A robot lowers tube racks through an opening in a centrifuge's lid, and this part lines that opening, hiding the cut steel and keeping spills out of the lid. The lid's skin is 1.5 mm thick, with a hole 204.4 mm square and 32.2 mm corners; M4 studs hang beneath it at x ±109, y ±60 from the hole's centre, each on a tab of 9 x 32 x 0.8 mm. Heights count down from the skin's top. A sliding hood, 194 mm wide with its top at 19.5 mm, comes in from the front and stops at a 199 mm wide wall 100 mm behind the centre, whose top is at 11 mm. The hood rides on a wider plate, whose top is at 46 mm. Racks may knock the edge lightly. The line needs 300 a year and can bear one simple tool for it.

The lining has a different depth on each side, rounded corners and a visible rim. Bent sheet would leave open corners, so I spend the one tool here and mould it in ABS. Everything draws straight up and down, with 1 degree of draft on the deep walls, so the tool needs no slides.

The rim fills the skin's hole with 0.2 mm of play and ends flush with the lid. It frames an opening of 200 x 200 mm with 30 mm corners. A 3 mm flange of 230 x 216 mm lies under the skin and takes the four studs; shallow pockets sink their tabs.

The skirts follow what moves below. At the sides they reach down 45 mm, 1 mm above the plate. The front one ends at 18 mm, so the hood passes under it. At the rear only the 10 mm rim remains, just above the wall. Side walls taper from 3.2 to 1.7 mm. The rim's corners are cored from below to avoid thick lumps that would sink, and inside roots have radii of 1 to 1.5 mm.

The part in FreeCAD (millimetres):

```python
"""Hatch surround. Lines the hatch opening; its origin is the middle of the opening, in the lid's top."""

import FreeCAD as App
import Part
from FreeCAD import Vector
from math import atan2, copysign, cos, degrees, radians, sin, sqrt, tan

HEIGHT = 654
SKIN = 1.5
LINER_LOW = 597
LINER_T = 3
LINER_TOP = LINER_LOW + LINER_T
OPENING, OPENING_R, OPENING_Y, SURROUND_LIP = 200, 30, 426, 2
WIPER_GAP = 3
SURROUND_STUDS = [(s * 109, OPENING_Y + k * 60) for s in (-1, 1) for k in (-1, 1)]
STUD_TAB = (9, 32)
SURROUND_WALL, SURROUND_FLANGE, SURROUND_RIM, MOULD_DRAFT = 3.2, 3, 10, 1
SURROUND_ROOT_R = 1.5
CORNER_POCKET_RS = (1.2, 1)
HATCH_T = 5
HATCH_LOW = LINER_TOP + WIPER_GAP
HATCH_TOP = HATCH_LOW + HATCH_T
CORE_T = 25
CLEARANCE = {3: 3.4, 4: 4.5, 5: 5.5, 6: 6.6, 8: 9}
DOWN = Vector(0, 0, -1)


def block(xs, ys, zs):
    """A box between two values on each axis."""
    return Part.makeBox(*(abs(b - a) for a, b in (xs, ys, zs)), Vector(min(xs), min(ys), min(zs)))


def about(half, middle=0):
    return middle - half, middle + half


def prism(points, way):
    """A straight prism on a polygon."""
    return Part.Face(Part.makePolygon(points + points[:1])).extrude(way)


def arc(x, y, r, start, end, z):
    """An arc about (x, y) at height z, between two angles in degrees."""
    angles = [radians(a) for a in (start, (start + end) / 2, end)]
    return Part.Arc(*[Vector(x + r * cos(a), y + r * sin(a), z) for a in angles])


def outline(arcs):
    """A closed wire through arcs, with straight lines across the gaps."""
    edges = []
    for this, following in zip(arcs, arcs[1:] + arcs[:1]):
        edges.append(this.toShape())
        a, b = this.EndPoint, following.StartPoint
        if (b - a).Length > 1e-6:
            edges.append(Part.LineSegment(a, b).toShape())
    return Part.Wire(edges)


def rounded(size, r, z):
    """A rounded rectangle about the origin, at height z."""
    x, y = size[0] / 2 - r, size[1] / 2 - r
    return outline([arc(i * x, j * y, r, a, a + 90, z) for i, j, a in ((1, 1, 0), (-1, 1, 90), (-1, -1, 180), (1, -1, 270))])


def tapered(size, r, top, low, way):
    """A drafted prism that widens (way = 1) or narrows on its way down."""
    grow = way * (top - low) * tan(radians(MOULD_DRAFT))
    ends = [rounded((size[0] + 2 * g, size[1] + 2 * g), r + g, z) for z, g in ((top, 0), (low, grow))]
    return Part.makeLoft(ends, True, True)


def tab_pockets():
    return [
        block((x - copysign(STUD_TAB[0] / 2 + 0.5, x), copysign(OPENING, x)), about(STUD_TAB[1] / 2 + 0.5, y - OPENING_Y), (-SKIN - 1, -SKIN))
        for x, y in SURROUND_STUDS
    ]


def under_rim():
    """The room between the surround's skirts, which the hatch's hood runs through."""
    half, front, low = OPENING / 2, HATCH_TOP + CORE_T + 3 - HEIGHT, HATCH_LOW - HEIGHT
    skirt = [(z * tan(radians(MOULD_DRAFT)) - half, z) for z in (front, -SURROUND_RIM)]
    side = [(-OPENING, low), (-OPENING, front), *skirt, (OPENING, -SURROUND_RIM), (OPENING, low)]
    room = prism([Vector(-OPENING, y, z) for y, z in side], Vector(2 * OPENING, 0, 0))
    wide = half - low * tan(radians(MOULD_DRAFT))
    across = [(-half, 0), (half, 0), (wide, low), (-wide, low)]
    room = room.common(prism([Vector(x, -1.5 * OPENING, z) for x, z in across], Vector(0, 3 * OPENING, 0))).removeSplitter()
    edges = [e for e in room.Edges if e.CenterOfMass.z > low + 1 and abs(e.CenterOfMass.y) < OPENING - 1]
    return room.makeFillet(SURROUND_ROOT_R, edges)


def corner_pocket():
    """Cores out a corner of the surround's rim from below."""
    floor, (tip_r, floor_r), ends = -SKIN - SURROUND_FLANGE, CORNER_POCKET_RS, []
    middle = OPENING / 2 - OPENING_R
    # The rounded corners keep their centres all the way down
    far = OPENING_R - tip_r
    near = sqrt((OPENING_R + SURROUND_LIP + tip_r) ** 2 - far ** 2)
    tip = degrees(atan2(near, far))
    for z in (floor, -SURROUND_RIM - SURROUND_ROOT_R):
        grow = (floor - z) * tan(radians(MOULD_DRAFT))
        r = tip_r + grow
        ends.append(outline([
            arc(middle + far, middle + near, r, 180 + tip, 360, z),
            arc(middle + far, middle + far, r, 0, 90, z),
            arc(middle + near, middle + far, r, 90, 270 - tip, z),
            arc(middle, middle, OPENING_R + SURROUND_LIP - grow, 90 - tip, tip, z),
        ]))
    pocket = Part.makeLoft(ends, True, True)
    return pocket.makeFillet(floor_r, [e for e in pocket.Edges if e.CenterOfMass.z > floor - 0.01])


wall = SURROUND_WALL
room, pocket = under_rim(), corner_pocket()

surround = Part.Face(rounded((OPENING + 30, OPENING + 16), 8, -SKIN)).extrude(DOWN * SURROUND_FLANGE)
surround = surround.fuse(tapered((OPENING + 2 * wall,) * 2, wall / 2, -SKIN, HATCH_TOP + 1 - HEIGHT, -1)).removeSplitter()
root = [
    e for e in surround.Edges
    if abs(e.CenterOfMass.z + SKIN + SURROUND_FLANGE) < 0.01
    and max(abs(e.CenterOfMass.x), abs(e.CenterOfMass.y)) < OPENING / 2 + wall + 1
]
surround = surround.makeFillet(SURROUND_ROOT_R, root)

lip = rounded((OPENING + 2 * SURROUND_LIP,) * 2, OPENING_R + SURROUND_LIP, 0)
surround = surround.fuse(Part.Face(lip).extrude(DOWN * SKIN)).removeSplitter()

cuts = [room, tapered((OPENING, OPENING), OPENING_R, 0, -SURROUND_RIM - SURROUND_ROOT_R, 1)]
cuts += [pocket.rotated(Vector(0, 0, 0), Vector(0, 0, 1), a) for a in (0, 90, 180, 270)]
cuts += [Part.makeCylinder(CLEARANCE[4] / 2, SURROUND_FLANGE, Vector(x, y - OPENING_Y, -SKIN), DOWN) for x, y in SURROUND_STUDS]
cuts += tab_pockets()
for tool in cuts:
    surround = surround.cut(tool).removeSplitter()

result = surround
Part.show(result)
```
